Please design the side piece that ties a lifting link to its hinge; there is one on each side of the link, 300 a year in all.

Take the hinge axis as datum. The link's body is a folded steel trough, 230 mm wide outside. It begins 165 mm from the axis. Its sides are flat from 25 to 104 mm above the axis. On the axis lies a steel boss 39.7 mm in diameter, which reaches 122 mm to each side of the middle. The bearing housings start 123 mm from the middle, so there are 8 mm beside the trough.

The hinge pulls each side piece with up to 14 kN along the link, away from the trough. The boss and the trough must end up as one rigid frame. It works indoors and is painted.

The pull acts on the hinge axis but the trough lies above it, so this piece is a cranked arm loaded in its own plane. A flat plate does that best. It is laser-cut from 6 mm S355, welded to trough and boss, and leaves 2 mm to the bearing housing.

A 45 mm radius surrounds the 40 mm hole for the boss. From there two nearly parallel edges, about 90 mm apart, climb to the trough. The plate overlaps the trough's flat side by 70 mm, which gives long weld seams.

The worst section is where the trough begins. It is 95 mm high with its middle 57 mm above the axis. Bending gives 14,000 × 57 / 8,950 = 89 MPa and the direct pull 25 MPa, together about 115 MPa, a third of the yield strength.

The model, in build123d:

```python
"""Inner cheek."""

from functools import cache
from math import acos, atan2, cos, degrees, hypot, radians, sin
from build123d import *

BOSS_HOLE = 40
TROUGH_H = 88
TROUGH_T = 3
TROUGH_R = 6
TROUGH_Z = 16
TROUGH_FROM = 165
CHEEK_T = 6
CHEEK_LAP = 70
INNER_CHEEK_R = 45


def polar(r, angle):
    return r * cos(radians(angle)), r * sin(radians(angle))


def lobe(points, centre, r):
    """An outline through points, anticlockwise, that closes round a circle."""
    def touch(p, side):
        dx, dy = p[0] - centre[0], p[1] - centre[1]
        return Vector(centre) + Vector(polar(r, degrees(atan2(dy, dx) + side * acos(r / hypot(dx, dy)))))
    start, end = touch(points[-1], 1), touch(points[0], -1)
    with BuildSketch() as sketch:
        with BuildLine():
            Polyline(end, *points, start)
            TangentArc(start, end, tangent=start - Vector(points[-1]))
        make_face()
    return sketch.sketch


TROUGH_FLOOR = TROUGH_Z + TROUGH_T
CHEEK_LOW, CHEEK_HIGH = TROUGH_FLOOR + TROUGH_R, TROUGH_Z + TROUGH_H


def cheek(trough_end, r, hole):
    """Laps the trough's side and cranks down to the pivot, about which it is drawn."""
    lap_end = trough_end + CHEEK_LAP
    with BuildPart() as p:
        extrude(lobe([(lap_end - 25, CHEEK_LOW), (lap_end, CHEEK_LOW + 12), (lap_end, CHEEK_HIGH - 20), (trough_end, CHEEK_HIGH)], (0, 0), r), CHEEK_T)
        Hole(hole / 2)
    return p.part


@cache
def make_inner_cheek():
    return cheek(TROUGH_FROM, INNER_CHEEK_R, BOSS_HOLE)


result = make_inner_cheek()
```
